A carriage runs on a rail beside a wheelchair. An upright plate on its outer side links it to the drive belt and to two steadying rollers. Distances are down from the carriage's top plate and sideways from its middle.

- Wheel plate: 12 mm thick, directly under the top plate, with four M5 threads in its edge, 6 down, at ±21 and ±88.
- Belt clamp: a block behind the plate, two M5 threads 71 down at ±9. Belt pull 400 N peak, lengthwise, 42 behind the plate.
- Roller bar: two M8 threads 129 down at ±68.
- Wheel adjusters behind the plate at ±68, 26 down, are turned with a 3 mm bar from outside. Each is a round bush with eight holes for the bar, 45° apart; its axis lies 28 behind the plate.
- A 3 mm T-shaped cover lies flush over the clamp's screws: stem 41 wide from 22 down, foot 94 wide from 127 down, upper corners of both rounded to 3.5. M4 screws on the middle line at 40, 105 and 151 down.
- Ten a year.

The plate hangs from one row of screws and is pulled 65 mm below it. That makes 400 × 0.065 = 26 Nm in its own plane, a light load over screws 176 mm apart. The belt runs 42 mm behind the plate, which adds 400 × 0.042 = 17 Nm of twist, about 100 N at the outer screws: light too. Aluminium 6061-T6, 10 mm thick, is chosen for what must be sunk into it.

The cover's recess takes 3 mm and leaves 7 mm, enough for countersunk M5 heads at the belt clamp. Counterbores of 5.3 mm for M5 and 6 mm for M8 leave at least 4 mm under the heads. The M8 heads are 8 mm high and stand 2 mm out, beside the cover. The recess runs out at the bottom edge, so the cutter leaves no corners there. Its inside corners are relieved at the foot, and rounded like the cover's at the top of the stem, so that a laser-cut cover drops in.

Two round-ended slots of 40 × 7 mm, centred 26 down, sit in front of the wheel adjusters, so that the wheels can be set without taking the plate off. The bar swings about 50° in them, and with holes 45° apart it always finds one, and can go on from one to the next. Curved windows of about 26 × 7 mm would give it only about 22°, too little for either. The plate measures 196 × 158 mm and is milled on a carrier.

CAD program (build123d, mm):

```python
"""Side plate. x runs along the rail from the carriage's middle, and y is the height above the floor: the top plate's underside, from which the brief measures down, is at y = 578. The outer face is at z = 10."""

import math
from build123d import *

PLATE_Z = 590  # top of the carriage
CLEAR = {2: 2.4, 2.5: 2.9, 3: 3.4, 4: 4.5, 5: 5.5, 6: 6.6, 8: 9, 10: 11, 12: 13}
COUNTERBORE = {3: (6, 3.3), 4: (8, 4.3), 5: (9.5, 5.3), 8: (18, 6)}
WHEEL_X = 68
BELT_Z = 497
BELT_W = 20
BELT_MIDDLE = BELT_Z + BELT_W / 2
TOP_T = 12
WHEEL_PLATE_T = 12
SIDE_T = 10
SIDE_W = 196
SIDE_BOTTOM = 420
TOP_UNDER = PLATE_Z - TOP_T
WHEEL_PLATE_Z = TOP_UNDER - WHEEL_PLATE_T
SIDE_SCREW_XS = (-88, -21, 21, 88)
SIDE_SLOT, TOMMY_Z = (40, 7), 552
SIDE_SEAM = 0.4
TEE_STEM, TEE_FOOT, TEE_TOP, TEE_STEP, TEE_T, TEE_SCREW_ZS = 41, 94, 556, 451, 3, (427, 473, 538)
TEE_RELIEF = 6
BAR_SCREW_Z = 449
CLAMP_SCREW = 9


def corners(points):
    """The corners (r, z) of a turned section; a third number chamfers that corner."""
    out = []
    for before, (r, z, *edge), after in zip(points[-1:] + points[:-1], points, points[1:] + points[:1]):
        for other in (before, after) if edge else ():
            share = edge[0] / math.dist((r, z), other[:2])
            out.append((r + (other[0] - r) * share, z + (other[1] - z) * share))
        out += [] if edge else [(r, z)]
    return out


def outline(points, plane=Plane.XY):
    """A closed polygon on that plane, facing along its normal."""
    turning = sum(a[0] * b[1] - b[0] * a[1] for a, b in zip(points, points[1:] + points[:1]))
    return Face(Wire.make_polygon([plane.from_local_coords(p) for p in points[::1 if turning > 0 else -1]]))


def section(points):
    return outline(corners(points), Plane.XZ)


def top(z):
    return Plane.XY.offset(z)


def at(plane, spots):
    return [plane.location * Pos(*spot) for spot in spots]


def drilled(points):
    """The room that a hole of that section takes."""
    return Solid.revolve(section(points), 360, Axis.Z)


def counterbored(d, depth=None):
    CounterBoreHole(CLEAR[d] / 2, COUNTERBORE[d][0] / 2, COUNTERBORE[d][1], depth)


def sunk(d, depth):
    """The section of a countersunk hole for ISO 10642 below z = 0."""
    mouth = 1.12 * d
    return [(0, 0), (mouth, 0), (CLEAR[d] / 2, CLEAR[d] / 2 - mouth), (CLEAR[d] / 2, -depth), (0, -depth)]


TEE_SEAT = (0.8, 10)  # the gap round the tee, and how far its seat runs out below
SEAM_Z = TEE_TOP + TEE_SEAT[0] + 1
TEE_SCREWS = [(0, z) for z in TEE_SCREW_ZS]
SIDE_SCREWS = [(x, WHEEL_PLATE_Z + WHEEL_PLATE_T / 2) for x in SIDE_SCREW_XS]
BAR_SCREWS = [(x, BAR_SCREW_Z) for x in (-WHEEL_X, WHEEL_X)]
CLAMP_SCREWS = [(x, BELT_MIDDLE) for x in (-CLAMP_SCREW, CLAMP_SCREW)]


def tee_outline(gap=0, run_out=0):
    """The inverted T on the side plate; x along the rail, y is the height."""
    half = [(TEE_FOOT / 2 + gap, SIDE_BOTTOM - run_out), (TEE_FOOT / 2 + gap, TEE_STEP + gap), (TEE_STEM / 2 + gap, TEE_STEP + gap), (TEE_STEM / 2 + gap, TEE_TOP + gap)]
    with BuildSketch(mode=Mode.PRIVATE) as s:
        Polygon(*half, *[(-x, y) for x, y in half[::-1]], align=None)
        fillet(s.vertices().filter_by(lambda v: v.Y > SIDE_BOTTOM), 3.5)
        with Locations(*[(side * (TEE_FOOT if gap else TEE_STEM) / 2, TEE_STEP) for side in (-1, 1)]):  # the tee's inside corners are relieved, and those of its seat
            Circle(TEE_RELIEF / 2, mode=Mode.ADD if gap else Mode.SUBTRACT)
    return s.sketch


def side_slots():
    """For the tommy bar that turns the wheels' eccentric bushes; it swings 50 degrees in them, and the bushes' holes are 45 apart."""
    with BuildSketch(mode=Mode.PRIVATE) as s:
        with Locations(*[(x, TOMMY_Z) for x in (-WHEEL_X, WHEEL_X)]):
            SlotOverall(*SIDE_SLOT)
    return s.sketch


with BuildPart() as p:
    with BuildSketch():
        with Locations((0, SIDE_BOTTOM)):
            Rectangle(SIDE_W, TOP_UNDER - SIDE_BOTTOM, align=(Align.CENTER, Align.MIN))
        add(side_slots(), mode=Mode.SUBTRACT)
    extrude(amount=SIDE_T)
    with BuildSketch(Plane.YZ), Locations((SEAM_Z, SIDE_T)):
        RegularPolygon(SIDE_SEAM, 4)
    extrude(amount=SIDE_W / 2, both=True, mode=Mode.SUBTRACT)
    extrude(Pos(0, 0, SIDE_T) * tee_outline(*TEE_SEAT), TEE_T, dir=(0, 0, -1), mode=Mode.SUBTRACT)
    with Locations(top(SIDE_T)):
        with Locations(*SIDE_SCREWS):
            counterbored(5)
        with Locations(*BAR_SCREWS):
            counterbored(8)
        with Locations(*TEE_SCREWS):
            Hole(4 / 2)
    with Locations(*at(top(SIDE_T - TEE_T), CLAMP_SCREWS)):
        add(drilled(sunk(5, SIDE_T - TEE_T)), mode=Mode.SUBTRACT)

result = p.part
```
